- Stiffens a 10 mm steel deck that overhangs the end of a welding robot's carriage by about 825 mm. Two ribs share the load.
- Datum: the deck's underside, at the rib's end beside the carriage.
- A lug that takes the carriage's push sits on the rib's outer face, 4 to 19 mm from the datum. The push acts 157 mm below the deck and 25 mm outboard of the rib's middle plane. The lug starts 99 mm below the deck and reaches past the rib's lower edge.
- Load on each rib: 750 N of equipment centred 450 mm out, and a person's step of 1,000 N at the outer end.
- A fixed sheet guard runs past 9 mm inboard of the rib's middle plane and must not be touched.
- Indoors, in a welding shop.
- 600 a year.

The rib is a cantilever: about 750 × 0.45 + 1,000 × 0.82 = 1,150 N m at the carriage. It is laser cut from 10 mm S235, which needs no bending and welds straight to the deck. Half the thickness is 5 mm, so 4 mm stays free to the guard.

The root is 188 mm deep, so that there is metal behind the lug where the push arrives at 157 mm. A notch from 26 to 230 mm leaves 170 mm of depth. There the rib alone has 10 × 170² / 6 = 48,000 mm³, so bending in the rib's own plane gives at most 24 MPa.

The push also bends the plate sideways, as it comes in 25 mm beside the middle plane: 1,150 / 0.157 = 7,300 N, and 7,300 × 0.025 = 183 N m. Even if only the 71 mm of height between the lug's top and the notch took this, 71 × 10² / 6 = 1,180 mm³ would see 155 MPa. Both together are about 180 MPa. S235 yields at 235 MPa, so the rib holds, with a margin of 1.3.

The moment falls toward the tip. From about 400 mm on, the lower edge therefore rises in a wide curve, to a depth of 110 mm at the tip. The rib is 816 mm long and ends just short of the deck's edge.

The model, in CadQuery:

```python
"""Deck rib."""

import cadquery as cq

RIB_H = (188, 110)
RIB_NOTCH = (26, 170)
RIB_T = 10
RIB_KNEE_R = 900
SUPPLY_RIB = (230, 520, 816)


def rib(end, knee, length):
    (start, notch), (deep, shallow) = RIB_NOTCH, RIB_H
    # (x, z, corner radius)
    corners = [(0, 0, 0), (0, -deep, 2), (start, -deep, 2), (start, -notch, 4), (end, -notch, 4), (end, -deep, 2),
               (knee, -deep, RIB_KNEE_R), (length, -shallow, 20), (length, 0, 0)]
    body = (
        cq.Workplane("XZ", origin=(0, RIB_T / 2, 0))
        .polyline([(x, z) for x, z, _ in corners])
        .close()
        .extrude(RIB_T)
    )
    for x, z, radius in corners:
        if radius:
            body = body.edges(cq.selectors.NearestToPointSelector((x, 0, z))).fillet(radius)
    return body


result = rib(*SUPPLY_RIB)
```
